- Moves the air in a cell-culture chamber. It draws air in along its axis through a perforated cover and throws it outward into a duct.
- Turns at 1,500 rpm on a level shaft, driven by a 3 W motor.
- Datum: shaft axis and the chamber's back wall.
- Sits on a hub with a 10 mm spigot that points at the wall. The hub's shoulder, 16 mm across, is 10.8 mm from the wall; the spigot ends 8.8 mm from it.
- The cover's inner face is 49 mm from the wall. Its inlet holes lie within 42 mm of the axis, and its roof is 68.7 mm above the axis.
- Air is at 37 °C and over 90 % humidity; sterilising is dry, at 180 °C.
- Staff take it out with its hub and wipe it with 70 % ethanol.
- Yearly need: 2,000.

A small, slow fan that must bear 180 °C and be wiped clean can be a single piece of sheet. This one is laser cut from 0.8 mm 304 stainless, and its five blades are bent up from the same blank, so no blade has to be joined on.

The blades are straight, 32 mm high and 23 mm long, and reach a radius of 55 mm. They point toward the inlet and clear the cover by 7 mm. Their tips run at 157 × 0.055 = 8.6 m/s.

At speed each 4.7 g blade pulls outward with 0.0047 × 157² × 0.0435 = 5 N, about 16 mm off the plane of the disc. The arm that carries it is 10 mm wide at its narrowest and sees 5 × 15.6 / (10 × 0.8² / 6) = 73 MPa, well below the yield of 304.

The middle is a disc of 52 mm with a 10.1 mm hole. The hole centres it on the hub's spigot, the shoulder holds it square, and a weld joins the two.

The model, in CadQuery:

```python
"""Impeller. Z is the shaft axis and points to the inlet; Z = 0 is the disc's face toward the back wall, 10 mm from it."""

import cadquery as cq

THIN = 0.8
IMPELLER_R = 55
BLADES = 5
BLADE_H = 32
SPIGOT_D = 10

impeller = cq.Workplane("XY").circle(26).circle(SPIGOT_D / 2 + 0.05).extrude(THIN)

blade = (
    cq.Workplane("YZ", origin=(32, 0, 0))
    .moveTo(-15, 0)
    .lineTo(-2 - 2 * THIN, 0)
    .tangentArcPoint((-2, 2 * THIN), relative=False)
    .lineTo(-2, BLADE_H)
    .lineTo(-2 - THIN, BLADE_H)
    .lineTo(-2 - THIN, 2 * THIN)
    .tangentArcPoint((-2 - 2 * THIN, THIN), relative=False)
    .lineTo(-15, THIN)
    .close()
    .extrude(IMPELLER_R - 32)
)
arm = cq.Workplane("XY").center(30, -10).rect(30, 10).extrude(THIN).union(blade)

for i in range(BLADES):
    impeller = impeller.union(arm.rotate((0, 0, 0), (0, 0, 1), i * 360 / BLADES))

result = impeller
```
